This upper shell of a micro servo houses the gears, steadies the output shaft and hangs on a frame. X is from the output axis, Z from the base.

- Frame: face at Z 10.2, 1.5 mm holes at X -6 and 14.
- PA6 case below: 16.2 x 8.2 mm from X -4.1, seam Z 10.2, spigot 0.62 mm inside the outline.
- Acetal shaft: 3.93 mm journal; 4.6 mm collar, its top and the lug's at Z 16.37; gears 6.6 mm, to Z 15.75.
- Its lug: radius 1.9 to 3, 36° wide, pointing to -X at centre. Stop it at 80° each way; stall gives 13.7 mN·m.
- Idler pin: 0.6 mm, X 3.92, tip Z 17; gears 6.4 mm to Z 13, 2.3 above.
- Horn: 5.4 mm hub, underside Z 17.9.
- Screws, 0.9 mm, heads 1.5 mm across and 0.55 high: from above at X -3.15, Y ±3.15; from below at X 11.15, Y -3.15, tip Z 12.7.

Air: dry to damp. 200,000 yearly.

The shell has to be thin, tough at the ears and able to take a formed thread. That points to injection moulded PA6 with 0.6 mm walls and 0.7 mm ears, parted under the ears.

A ring round the shaft thickens the roof to 0.8 mm for the journal. The bore is 3.98 mm. If the nylon dries and shrinks by 0.7%, it loses 0.028 mm and 0.02 mm of play remains.

The pin's tip sits in a 0.61 mm socket, 0.7 mm deep. A pad on the roof keeps 0.6 mm of plastic over it and is cut back to radius 3.3 mm, clear of the horn's hub.

Two ribs under the roof stop the lug. They overlap it by about 0.52 x 0.55 mm, so stall gives 5 N / 0.29 mm² = 17 MPa.

Notches 0.7 mm deep sink the two upper screw heads. The lower screw forms its thread over 2.5 mm of a blind pilot.

The model, in CadQuery:

```python
"""Top cover."""

import math
import cadquery as cq

LENGTH, WIDTH, CORNER_R = 16.2, 8.2, 0.5
NEAR_X = -4.1  # the end beside the output shaft
FAR_X, MIDDLE_X = NEAR_X + LENGTH, NEAR_X + LENGTH / 2
COVER_SEAM = 10.2
SHOULDER = 14.4
TOWER_TOP = 17.0
EDGE_R = 0.15
SEAM_R = 0.1
WALL, INSIDE_R = 0.6, 0.2
DRAFT = 0.5
FIT = 0.02  # twice the play, on the diameter, of the idler pin's socket; a ground core pin holds that bore to 0.005, and the tools hold centres to 0.02
PLAY, LEAD_IN = 0.1, 0.1  # room over the idler pin's tip, and the chamfer at the holes' mouths
EAR_T, EAR_SPAN, EAR_STRAIGHT, EAR_R = 0.7, 23.2, 19.6, 0.6
EAR_HOLE_D, EAR_HOLE_PITCH = 1.5, 20.0
TOWER_R, BOSS_R, NECK_R, FOOT_R = 4.25, 2.25, 0.4, 0.2
RING_D, RING_H = 5.2, 0.2
PAD_W, PAD_H, PAD_FROM, PAD_TO = 2.0, 0.7, 3.3, 5.9
BEVEL_X, BEVEL_Z = 1.2, 0.9
DIMPLE_X, DIMPLE_D, DIMPLE_DEPTH = 8.7, 2.0, 0.35
TOWER_CEILING, SHOULDER_CEILING = TOWER_TOP - WALL, SHOULDER - WALL
SCREW_INSET = 0.95
NOTCH, NOTCH_DEPTH, NOTCH_R = 1.8, 0.7, 0.7
SEAT = 2.2  # reach of the pad under each notch
SCREW_HOLE_D = 1.0
PILOT_D = 0.7
COVER_PILOT_DEPTH = 3.1
SCREW_Y = WIDTH / 2 - SCREW_INSET
UPPER_SCREWS = [(NEAR_X + SCREW_INSET, SCREW_Y), (NEAR_X + SCREW_INSET, -SCREW_Y)]
LOWER_SCREW = (FAR_X - SCREW_INSET, -SCREW_Y)
SCREWS = [*UPPER_SCREWS, LOWER_SCREW]
STAGES = [(0.15, 9, 41), (0.15, 10, 42), (0.15, 12, 40), (0.2, 9, 30)]
CENTRE_PLAY = 0.02  # over the nominal centres
CENTRES = [module * (pinion + wheel) / 2 + CENTRE_PLAY for module, pinion, wheel in STAGES]
IDLER_X = CENTRES[3]
PIN_D = 0.6
PIN_L = 8.0
PIN_Z = 9.0
JOURNAL_D = 3.93
JOURNAL_PLAY = 0.05
TRAVEL = 80  # degrees each way to the stops
LUG_ANGLE = 36
STOP_R, STOP_ANGLE, STOP_DROP = 2.45, 22, 0.55


def level(z):
    return cq.Workplane("XY", origin=(0, 0, z))


def lean(height):
    """How far a drafted wall moves in over that height."""
    return height * math.tan(math.radians(DRAFT))


def polar(radius, degrees):
    return radius * math.cos(math.radians(degrees)), radius * math.sin(math.radians(degrees))


def drafted(sketch, start, end, angle=DRAFT):
    """The sketch extruded from one level to another, up or down, narrowing as it goes."""
    return level(start).placeSketch(sketch).extrude(end - start, taper=angle)


def case_outline(inset=0.0):
    return (
        cq.Sketch()
        .push([(MIDDLE_X, 0)])
        .rect(LENGTH - 2 * inset, WIDTH - 2 * inset)
        .reset()
        .vertices()
        .fillet(max(CORNER_R - inset, INSIDE_R))
    )


def corners(screws, reach, radius):
    """Squares that take in the case's corner at each screw, as far as reach from its faces."""
    return (
        cq.Sketch()
        .push([(NEAR_X if x < MIDDLE_X else FAR_X, math.copysign(WIDTH / 2, y)) for x, y in screws])
        .rect(2 * reach, 2 * reach)
        .reset()
        .vertices()
        .fillet(radius)
    )


def tower_outline(z, inset=0.0):
    """The tower over the output gear, with the boss over the pinion on the idler pin; it runs out past the case's near end."""
    tower, boss, neck = TOWER_R - inset, BOSS_R - inset, NECK_R + inset
    neck_y = boss + neck
    neck_x = math.sqrt((tower + neck) ** 2 - neck_y**2)
    touch_x, touch_y = neck_x * tower / (tower + neck), neck_y * tower / (tower + neck)
    return (
        level(z)
        .moveTo(0, tower)
        .lineTo(-WIDTH, tower)
        .tangentArcPoint((-WIDTH, -tower), relative=False)
        .lineTo(0, -tower)
        .tangentArcPoint((touch_x, -touch_y), relative=False)
        .tangentArcPoint((neck_x, -boss), relative=False)
        .lineTo(IDLER_X, -boss)
        .tangentArcPoint((IDLER_X, boss), relative=False)
        .lineTo(neck_x, boss)
        .tangentArcPoint((touch_x, touch_y), relative=False)
        .tangentArcPoint((0, tower), relative=False)
        .close()
        .val()
    )


def tower_on_shoulder(shoulder, top, inset=0.0):
    """The drafted tower on a block that reaches past the case all round."""
    tower = cq.Solid.makeLoft(
        [tower_outline(shoulder, inset), tower_outline(top, inset + lean(top - shoulder))], True
    )
    return (
        level(COVER_SEAM)
        .box(2 * LENGTH, 4 * WIDTH, shoulder - COVER_SEAM, centered=(True, True, False))
        .union(cq.Workplane(obj=tower))
    )


def sector(inner, outer, start, end):
    """A piece of a ring, extruded down from the tower's ceiling."""
    middle = (start + end) / 2
    return (
        level(TOWER_CEILING)
        .moveTo(*polar(outer, start))
        .lineTo(*polar(inner, start))
        .threePointArc(polar(inner, middle), polar(inner, end))
        .lineTo(*polar(outer, end))
        .threePointArc(polar(outer, middle), polar(outer, start))
        .close()
        .extrude(-STOP_DROP)
    )


def bevel(inset=0.0):
    """What the bevel takes off the cover's far end."""
    slope = BEVEL_Z / BEVEL_X
    top = SHOULDER - inset * math.hypot(1, slope)
    return (
        cq.Workplane("XZ")
        .polyline([
            (FAR_X - BEVEL_X - 2, top + 2 * slope),
            (FAR_X + 0.1, top - BEVEL_Z - 0.1 * slope),
            (FAR_X + 0.1, top + 2 * slope),
        ])
        .close()
        .extrude(WIDTH, both=True)
    )


def bore(diameter, depth, lead_in=LEAD_IN, angle=0.0):
    """The room of a hole that runs up from z = 0, with a chamfer at its mouth; with draft, it has that diameter at its end."""
    mouth = diameter / 2 + (depth - lead_in) * math.tan(math.radians(angle))
    return (
        cq.Workplane("XZ")
        .polyline([(0, 0), (mouth + lead_in, 0), (mouth, lead_in), (diameter / 2, depth), (0, depth)])
        .close()
        .revolve(360, (0, 0), (0, 1))
    )


def dish(z):
    """The ball that leaves the dimple's hollow under that level."""
    radius = ((DIMPLE_D / 2) ** 2 + DIMPLE_DEPTH**2) / (2 * DIMPLE_DEPTH)
    return cq.Workplane("XY", origin=(DIMPLE_X, 0, z - DIMPLE_DEPTH + radius)).sphere(radius)


def cover_outside():
    """The top cover as a solid: all that its cavity forms."""
    # The tower, blended into the shoulder; both are then trimmed to the case, bevelled and rounded
    foot = cq.selectors.BoxSelector(
        (FIT - LENGTH, -WIDTH, SHOULDER - FIT), (LENGTH - FIT, WIDTH, SHOULDER + FIT)
    )
    cover = (
        tower_on_shoulder(SHOULDER, TOWER_TOP)
        .edges(foot)
        .fillet(FOOT_R)
        .intersect(drafted(case_outline(), COVER_SEAM, TOWER_TOP + WALL))
        .cut(bevel())
        .faces(">Z")
        .edges()
        .fillet(EDGE_R)
    )
    cover = (
        cover.faces("%PLANE")
        .filter(lambda face: face.normalAt().z > 0.5 and face.Center().x > IDLER_X)
        .edges()
        .filter(lambda edge: abs(edge.Center().y) > WIDTH / 2 - CORNER_R and edge.Center().x > BOSS_R)
        .fillet(SEAM_R)
    )
    # Mounting ears
    ears = (
        cq.Workplane("XY", origin=(MIDDLE_X, 0, 0))
        .moveTo(-EAR_STRAIGHT / 2, -WIDTH / 2)
        .lineTo(EAR_STRAIGHT / 2, -WIDTH / 2)
        .threePointArc((EAR_SPAN / 2, 0), (EAR_STRAIGHT / 2, WIDTH / 2))
        .lineTo(-EAR_STRAIGHT / 2, WIDTH / 2)
        .threePointArc((-EAR_SPAN / 2, 0), (-EAR_STRAIGHT / 2, -WIDTH / 2))
        .close()
        .val()
    )
    flange = (
        drafted(cq.Sketch().face(ears).vertices().fillet(EAR_R), COVER_SEAM, COVER_SEAM + EAR_T)
        .faces(">Z")
        .edges()
        .fillet(SEAM_R)
        .faces(">Z")
        .workplane(origin=(MIDDLE_X, 0, 0))
        .rarray(EAR_HOLE_PITCH, 1, 2, 1)
        .cskHole(EAR_HOLE_D, EAR_HOLE_D + 2 * LEAD_IN, 90)
    )
    # The pad over the idler pin's socket, clear of the horn's hub, and the ring round the shaft
    pad = (
        cq.Workplane("XY", origin=((PAD_FROM + PAD_TO - PAD_W / 2) / 2, 0, TOWER_TOP))
        .slot2D(PAD_TO - PAD_FROM + PAD_W / 2, PAD_W)
        .extrude(PAD_H, taper=DRAFT)
        .faces(">Z")
        .edges()
        .fillet(EDGE_R)
        .cut(level(TOWER_TOP).circle(PAD_FROM).extrude(PAD_H))
    )
    ring = level(TOWER_TOP).circle(RING_D / 2).extrude(RING_H)
    # Notches for the screw heads, and the dimple
    notches = drafted(corners(UPPER_SCREWS, NOTCH, NOTCH_R), TOWER_TOP, TOWER_TOP - NOTCH_DEPTH, angle=0)
    return cover.union(flange).union(pad).union(ring).cut(notches).cut(dish(SHOULDER))


def cover_room():
    """The gear chamber."""
    # The inside of the case, with a post left in each screw's corner
    posts = drafted(corners(SCREWS, 2 * SCREW_INSET, SCREW_INSET), COVER_SEAM, TOWER_CEILING, angle=-DRAFT)
    room = (
        drafted(case_outline(WALL), COVER_SEAM, TOWER_CEILING)
        .cut(posts)
        .intersect(tower_on_shoulder(SHOULDER_CEILING, TOWER_CEILING, WALL))
        .cut(bevel(WALL))
        .cut(dish(SHOULDER_CEILING))
    )
    # The pads that carry the screws' heads, round their posts
    seats = drafted(corners(UPPER_SCREWS, SEAT, SEAT - SCREW_INSET), TOWER_CEILING, TOWER_CEILING - STOP_DROP)
    # Two ribs that stop the output gear's lug
    stop = 180 - LUG_ANGLE / 2 - TRAVEL
    return (
        room.cut(seats)
        .cut(sector(STOP_R, TOWER_R, stop - STOP_ANGLE, stop))
        .cut(sector(STOP_R, TOWER_R, -stop, STOP_ANGLE - stop))
    )


outside, room = cover_outside(), cover_room()
journal = bore(JOURNAL_D + JOURNAL_PLAY, WALL + RING_H)
socket = bore(PIN_D + FIT / 2, PIN_Z + PIN_L + PLAY - TOWER_CEILING)
pilot = bore(PILOT_D, COVER_PILOT_DEPTH, angle=DRAFT)
screw_holes = (
    level(COVER_SEAM).pushPoints(UPPER_SCREWS).circle(SCREW_HOLE_D / 2).extrude(TOWER_TOP - COVER_SEAM)
)
cover = (
    outside.cut(room)
    .cut(journal.translate((0, 0, TOWER_CEILING)))
    .cut(socket.translate((IDLER_X, 0, TOWER_CEILING)))
    .cut(screw_holes)
    .cut(pilot.translate((*LOWER_SCREW, COVER_SEAM)))
)

result = cover
```
